One gear is to serve both as drive gear and as brush gear in a pool robot. Datum: inner face of its teeth; z outward, in mm.
- Meshes inside a ring gear: module 2, 20°, 54 teeth, centres 37 apart, teeth from z 0 to 13.5. Ratio 54 : 17.
- A narrow ring on the wheel, level with its web at z 13.5 and 35.1 to 36.8 from the wheel's axis, and the bearing's face at z −0.3 hold it endwise.
- Drive bearing: bore 18.25 at z −0.3, narrowing to 17.85 at −21.5.
- Brush bearing: bore 18.4 to 18.2, from z −0.3 to −10.
- As drive gear, it is turned by a 3 × 16 cross pin at z −16.5, in an 8 shaft that ends at z −12.
- As brush gear, it turns a blade 3 thick that crosses an 18.3 socket and ends at z −12.
- 100 rpm, both ways; 2.4 N m at stall.
- Runs in pool water without grease.
- 240,000 a year.

Six places and 240,000 pieces a year justify one injection mould that suits them all. Acetal runs wet against plastic bearings.

The ratio fixes 17 teeth, and they are 12 mm wide. At stall they carry 2.4 / 0.017 = 141 N, which bends them with 141 / (12 × 2 × 0.30) = 20 MPa.

The hub is 21.5 mm long and tapers from 18 to 17.6 mm. It follows the drive bearing's taper with about 0.25 mm of play, and that taper is also its draft. An 11 mm bore clears the shaft. A slot 3.3 mm wide and 10 mm deep across the hub's inner end takes either the cross pin or the blade, so neither use needs another part. The pin is the harder case: 178 N on each side, on about 2.5 mm of its length. It is round and the slot's walls are flat, so at first it bears on a line and dents them. At acetal's yield of about 65 MPa it needs a strip 178 / (2.5 × 65) = 1.1 mm wide, which a groove about 0.1 mm deep gives. That only adds a little to the slot's play.

Behind the teeth the gear is hollowed out to leave a rim of about 2.6 mm, so that the teeth don't sink as they cool.

The model, in FreeCAD:

```python
"""Pinion."""

import math
import FreeCAD as App
import Part
from FreeCAD import Vector

DRAFT = 1.0
RIB_DRAFT, PIN_DRAFT = 0.6, 0.55
WHEEL_WEB = 13.5
MODULE = 2
PINION_TEETH = 17
BACKLASH = 0.36
GEAR_WIDTH = 12
HUB_D, HUB_BORE, HUB_LENGTH, HUB_SLOT, HUB_SLOT_DEPTH = 18, 11, 21.5, 3.3, 10


def tan(degrees):
    return math.tan(math.radians(degrees))


def polar(r, degrees):
    return r * math.cos(math.radians(degrees)), r * math.sin(math.radians(degrees))


def post(d, z0, z1, draft):
    """A round boss or hole of diameter d at z0; it narrows by draft toward z1."""
    high = z1 - z0
    return Part.makeCone(d / 2, d / 2 - high * tan(draft), high, Vector(0, 0, z0))


def turned(profile):
    """A profile of (radius, height) revolved about z."""
    points = [Vector(r, 0, z) for r, z in profile]
    face = Part.Face(Part.makePolygon(points + points[:1]))
    return face.revolve(Vector(0, 0, 0), Vector(0, 0, 1), 360)


def involute(teeth, tip, root, thicker, z):
    """The outline of a 20 degree spur gear at height z, a tooth on +x."""
    pitch = MODULE * teeth / 2
    base = pitch * math.cos(math.radians(20))

    def inv(a):
        return math.tan(a) - a

    def half(r):
        return math.degrees((math.pi * MODULE / 2 + thicker) / 2 / pitch + inv(math.radians(20)) - inv(math.acos(min(base / r, 1))))

    def at(r, way, n):
        return Vector(*polar(r, 360 * n / teeth + way * half(r)), z)

    start, edges = max(base, root), []
    radii = (start, (start + tip) / 2, tip)
    for k in range(teeth):
        if root < start:
            edges.append(Part.makeLine(at(root, -1, k), at(start, -1, k)))
        edges.append(Part.Arc(*[at(r, -1, k) for r in radii]).toShape())
        edges.append(Part.makeLine(at(tip, -1, k), at(tip, 1, k)))
        edges.append(Part.Arc(*[at(r, 1, k) for r in radii[::-1]]).toShape())
        if root < start:
            edges.append(Part.makeLine(at(start, 1, k), at(root, 1, k)))
        edges.append(Part.makeLine(at(root, 1, k), at(root, -1, k + 1)))
    return Part.Wire(edges)


def gear(teeth, tip, root, thicker, width):
    """Teeth from z = 0 to width, with their draft."""
    lean = width * tan(RIB_DRAFT)
    return Part.makeLoft([involute(teeth, tip, root, thicker, 0), involute(teeth, tip - lean, root - lean, thicker - 2 * lean, width)], True, True)


pitch, r = MODULE * PINION_TEETH / 2, HUB_D / 2

pinion = gear(PINION_TEETH, pitch + MODULE, pitch - 1.25 * MODULE, -BACKLASH / 2, GEAR_WIDTH)
pinion = pinion.cut(post(23.4, 3, GEAR_WIDTH + 1, -DRAFT))
hub = turned([(0, -HUB_LENGTH), (r - 0.7, -HUB_LENGTH), (r - 0.2, 0.5 - HUB_LENGTH), (r, 0), (r - 0.4, 3), (r - 0.6, WHEEL_WEB - 0.3), (0, WHEEL_WEB - 0.3)])
pinion = pinion.fuse(hub).removeSplitter()
pinion = pinion.cut(post(HUB_BORE, -HUB_LENGTH, WHEEL_WEB, -PIN_DRAFT))

# The slot runs across the hub and widens toward its open end
top, bottom = HUB_SLOT_DEPTH - HUB_LENGTH, -HUB_LENGTH - 1
y0 = HUB_SLOT / 2
y1 = y0 + (top - bottom) * tan(RIB_DRAFT)
slot = Part.Face(Part.makePolygon([
    Vector(-15, -y1, bottom),
    Vector(-15, y1, bottom),
    Vector(-15, y0, top),
    Vector(-15, -y0, top),
    Vector(-15, -y1, bottom),
])).extrude(Vector(30, 0, 0))
pinion = pinion.cut(slot)

result = pinion
Part.show(result)
```
